We need the coupling between a robot's joint housing and its tubular upper arm, one at each end of the tube: 2,000 a year. Heights start at the housing's face.

Housing side: a 90 mm bore, 3 mm deep; eight M5 threads on a 102 mm circle, starting at 22.5°; a 3 mm pin on that circle at 90°, 4 mm proud. The M5 screws are 19 mm long under their washers and must enter 9 mm.

Tube side: its end stands at height 10. It has a 90 mm bore, is 114 mm outside, and has eight radial holes for M6×16 screws at height 17, at 0° and every 45°. Eight slots across its end, 12 mm wide and 5 mm deep, clear the heads of the M5 screws, which stand 4.5 mm high with their washers. A 3 mm pin at 11.5° on the 102 mm circle sets its angle. A rubber band, 117 mm outside, covers the tube's end and the joint from height 3 up.

Leads with plugs pass through; keep 40 mm open. Bending is 140 N·m in service, 300 when the brakes stop the arm after a power failure.

Both neighbours are round and centre on 90 mm, so the part is a flanged ring, turned from 6061-T6 tube and then drilled.

A pilot 2.5 mm high enters the housing, and a spigot 14 mm long enters the arm. Both are 89.95 mm across, 0.05 mm of play. The flange between them is 10 mm thick, which lets the 19 mm screws enter by the 9 mm asked. It is 114 mm across under the band, with a lip of 117 × 3 mm that the band butts against.

The bore is 70 mm, so the spigot has 10 mm of wall for the radial M6 threads. At 140 N·m the most loaded screw carries 2 × 140 / (8 × 0.045) = 780 N along the arm. Tightened to 9 kN, with friction of 0.15, it holds 1,350 N. At 300 N·m that rises to 1.7 kN, so a tube that stands off the flange may shift within the play of its holes before the screws bear. Push it home against the flange before tightening: it can then tip only about the flange, at least 45 mm from the axis, and the eight screws hold 8 × 1,350 × 0.045 = 490 N·m.

The part in build123d (millimetres):

```python
"""Large arm ring."""

import math
from dataclasses import dataclass
from types import SimpleNamespace
from build123d import *

PITCH = {2: 0.4, 2.5: 0.45, 3: 0.5, 4: 0.7, 5: 0.8, 6: 1, 8: 1, 10: 1, 20: 1.5}  # M8, M10 and M20 are the fine threads of panel parts
CLEAR = {2: 2.4, 2.5: 2.9, 3: 3.4, 4: 4.5, 5: 5.5, 6: 6.6, 10: 11}
LEAD_IN = 0.5
SLIP = 0.025
PILOT = 2.5
BAND_T = 1.5
CAP_SLANT = 27
JOINT_ANGLES = [22.5 + 45 * k for k in range(8)]
RADIAL_ANGLES, HEAD_SINK, CLOCK_ANGLE = [45 * k for k in range(8)], 0.5, 11.5  # the arm tubes' screws and their dowel
BALL_W = 7
DOWEL_D = 3
DOWEL_L = 8
GROOVE_W = 2
GROOVE_IN = 3.1
BUSH_T = 0.5
ANCHOR_T = 1
ANCHOR_SPACER = 8
BOARD_T = 1.6
FIRST_SPACER = 20
SENSOR_H = 1.5
SENSOR_GAP = 0.5
CODE_RING_H = 5
MOTOR_TRACK, OUTPUT_TRACK = FIRST_SPACER - SENSOR_H - SENSOR_GAP, FIRST_SPACER + BOARD_T + SENSOR_H + SENSOR_GAP


def module(**sizes):
    """A joint module's sizes, with the levels that follow from them."""
    s = SimpleNamespace(**sizes)
    s.seat = s.flange_t - s.out  # the flange's back
    s.race = s.seat + s.spline_t  # the output bearing's front
    s.hat = s.race + s.cross_w
    s.plate = s.hat + s.hat_t
    s.shoulder = s.plate + s.plate_t
    s.ball = s.shoulder - s.plate_lip - BALL_W  # the rear ball bearing's front
    s.stack = s.shoulder + 1 + s.winding
    s.web = s.stack + s.stack_h + s.winding + 0.5
    s.floor = s.web + 6
    s.reader = s.floor + FIRST_SPACER
    s.tube_ball = s.floor + MOTOR_TRACK + 0.5  # the front of the bearing between shaft and centre tube
    s.anchor = s.reader + BOARD_T + ANCHOR_SPACER
    s.board = s.anchor + ANCHOR_T + s.spacer
    s.post_top = s.floor + s.post
    s.tube_top = s.floor + OUTPUT_TRACK + CODE_RING_H - BUSH_T
    s.edge = s.lip + s.band + 0.5 - s.out  # where the barrel meets the band
    s.band_r = s.neck_r - BAND_T
    s.shank_l = s.screw_l - s.washer_t  # of a joint screw, under its washer
    s.head_seat = s.hat - s.long_grip + s.long_l  # under the heads of the housing screws
    s.spline_angles = [360 * (k + 0.5) / s.spline_screws for k in range(s.spline_screws)]
    s.spline_seat = s.long + HEAD_SINK - s.out - PILOT  # under the heads of the spline screws
    s.radial_z = (s.flange_t + s.lip + s.arm_band) / 2
    s.catch_r = s.tail_r + 18
    s.catch = Pos(0, 0, s.floor) * Rot(0, 0, s.brake_turn) * Pos(0, -s.catch_r)  # the catch's foot; +Y points to the shaft
    s.deck_r = s.room_r - 0.3  # the floor, where it stands above the slanted rim
    s.reader_r = s.room_r - 0.7
    s.way_x = s.stator_r + 6  # where the leads drop to the port
    s.trunk_x = s.way_x - 2  # where the trunk is tied on its way there
    s.wall_x = s.way_x + 1.7  # the flat inside the wall that carries the cap's lug
    s.lug_at = s.groove_shift + (s.r - GROOVE_IN) / cos(CAP_SLANT) - GROOVE_W  # the lug's face, up the slope
    s.port_face = Plane((s.port, 0, 0), x_dir=(0, 0, 1), z_dir=(1, 0, 0))
    s.rim = Plane((0, 0, s.seam), x_dir=(cos(CAP_SLANT), 0, sin(CAP_SLANT)), z_dir=(-sin(CAP_SLANT), 0, cos(CAP_SLANT)))
    return s


def sin(degrees):
    return math.sin(math.radians(degrees))


def cos(degrees):
    return math.cos(math.radians(degrees))


LARGE = module(
    name="Large", r=60, neck_r=58.5, out=81, port=65, top=79, seam=33, draft=1.1, cap_round=7, lip=3, band=18.5, arm_band=21, blend=10,
    post_circle=50, post_angles=(45, 135, 225, 315),
    flange_t=10, pilot_r=45, boss=7, screw=5, screw_l=20, washer_d=9, washer_t=1, screw_circle=51, head_room=56, spigot=14, radial=6, radial_l=16, radial_bore=11,
    size=25, spline_r=42.5, spline_t=13, spline_circle=38.5, spline_screws=16, teeth_r=31.3, cross_in=34, cross_mid=44.5, cross_r=55, cross_w=21, hat_t=3, hat_circle=51,
    long=4, long_l=35, long_grip=7, long_hole=4.3, long_bore=7.5, spline_bore=8, long_angles=JOINT_ANGLES, plate_t=5, plate_lip=2,
    ball_name="6807", ball_r=23.5, journal_r=17.5, cam_r=19, tail_r=16, shaft_bore=12.5, front_bore=14, ball_wave=(3, 0.45, 5, 1, 1.9, 180),
    tube_ball_name="6704", tube_ball_r=13.5, tube_seat=10, tube_r=11, tube_bore=8.5,
    stator_r=45, gap_r=26, stack_h=25, winding=5, room_r=54.8, board_r=54, pocket_x=36, brake_turn=0, post=60, spacer=10, spacer_angles=(56, 146, 214, 304),
    watts=500, motor_nm=2, rated=140, peak=200, speed=180, phase_d=2, clip_t=1.5, clip_depth=0.85, groove_shift=-0.7, clutch_wave=(4.5, 0.46, 3.5, 4, 12.5, 162))


@dataclass
class Holes:
    """Like holes at spots on a face, running against its normal."""
    name: str
    face: Plane
    spots: list
    d: float  # of the hole, or of its thread
    depth: float
    tap: float = 0  # depth of the thread
    ream: bool = False
    flat: bool = False  # a counterbore
    sink: float = 0  # diameter of a countersink
    through: bool = False


def level(z, up=1):
    """A face square to Z that looks up or down."""
    return Plane((0, 0, z), x_dir=(1, 0, 0), z_dir=(0, 0, up))


def radial(r, angle, z):
    """A face that looks outward from the Z axis."""
    return Plane((r * cos(angle), r * sin(angle), z), x_dir=(0, 0, 1), z_dir=(cos(angle), sin(angle), 0))


def ring_of(r, angles, x=0):
    return [(x + r * cos(a), r * sin(a)) for a in angles]


def chamfered(corners):
    """An outline whose corners (x, y, c) are broken by c."""
    out = []
    for k, (x, y, *c) in enumerate(corners):
        for other in (corners[k - 1], corners[(k + 1) % len(corners)]) if c else ():
            reach = math.hypot(other[0] - x, other[1] - y)
            out.append((x + (other[0] - x) * c[0] / reach, y + (other[1] - y) * c[0] / reach))
        out += [] if c else [(x, y)]
    return out


def turned(outline, mode=Mode.ADD, on=Plane.XY):
    """Revolves an outline of (radius, height) about the normal of a face."""
    with BuildSketch(Plane(on.origin, x_dir=on.x_dir, z_dir=-on.y_dir)) as section:
        Polygon(*chamfered(outline), align=None)
    revolve(section.sketch, Axis(on.origin, on.z_dir), mode=mode)


def rounds(r, z0, z1, spots=((0, 0),), mode=Mode.ADD, on=Plane.XY, bore=0, taper=0):
    """Extrudes circles, or rings, from z0 to z1."""
    with BuildSketch(on.offset(z0)) as circles:
        with Locations(*spots):
            Circle(r)
            if bore:
                Circle(bore, mode=Mode.SUBTRACT)
    extrude(circles.sketch, z1 - z0, taper=taper, mode=mode)


def drill(patterns):
    for h in patterns:
        r = (h.d - PITCH[h.d]) / 2 if h.tap and not h.through else h.d / 2
        rounds(r, 0, -h.depth, h.spots, Mode.SUBTRACT, h.face)
        if h.tap and not h.through:
            rounds(h.d / 2, 0, -h.tap, h.spots, Mode.SUBTRACT, h.face)
        for spot in h.spots if h.sink else ():
            turned([(0, 0), (h.sink / 2, 0), (0, -h.sink / 2)], Mode.SUBTRACT, Plane(h.face.location * Pos(*spot)))


def tapped(name, face, spots, d, depth):
    return Holes(name, face, spots, d, depth, tap=depth, through=True)


def clearance(name, face, spots, screw, depth, sink=0):
    return Holes(name, face, spots, CLEAR[screw], depth, sink=sink, through=True)


def dowel_hole(s, face, side=1):
    return Holes("dowel hole", face, [(0, side * s.screw_circle)], DOWEL_D, DOWEL_L / 2 + 0.5, ream=True)


def clock_hole(s, face, side=1):
    return Holes("hole for the tube's dowel", face, ring_of(s.screw_circle, [side * CLOCK_ANGLE]), DOWEL_D, DOWEL_L / 2 + 0.5, ream=True)


def spigot_outline(s):
    """What an arm tube is pushed onto, from its lip to its tip"""
    return [(s.neck_r, s.lip), (s.band_r, s.lip), (s.band_r, s.flange_t, 0.3), (s.pilot_r - SLIP, s.flange_t), (s.pilot_r - SLIP, s.flange_t + s.spigot, LEAD_IN)]


def spigot_bore(s):
    return s.pilot_r - s.radial - 4


def spigot_holes(s, on=Plane.XY):
    faces = [Plane(on.location * radial(s.pilot_r, a, s.radial_z).location) for a in RADIAL_ANGLES]
    return [tapped("radial thread", face, [(0, 0)], s.radial, s.pilot_r - spigot_bore(s) + 1) for face in faces]


def flange_holes(s, z):
    """Of a flange or an arm ring whose front lies at z"""
    return [clearance("joint screw holes", level(z, -1), ring_of(s.screw_circle, JOINT_ANGLES), s.screw, s.flange_t), dowel_hole(s, level(z, -1), -1)]


def arm_ring_outline(s):
    return [(spigot_bore(s), -PILOT, 1), (s.pilot_r - SLIP, -PILOT, LEAD_IN), (s.pilot_r - SLIP, 0), (s.neck_r, 0), *spigot_outline(s), (spigot_bore(s), s.flange_t + s.spigot, 1)]


s = LARGE

with BuildPart() as ring:
    turned(arm_ring_outline(s))
    drill([*flange_holes(s, 0), *spigot_holes(s), clock_hole(s, level(s.flange_t))])

result = ring.part
```
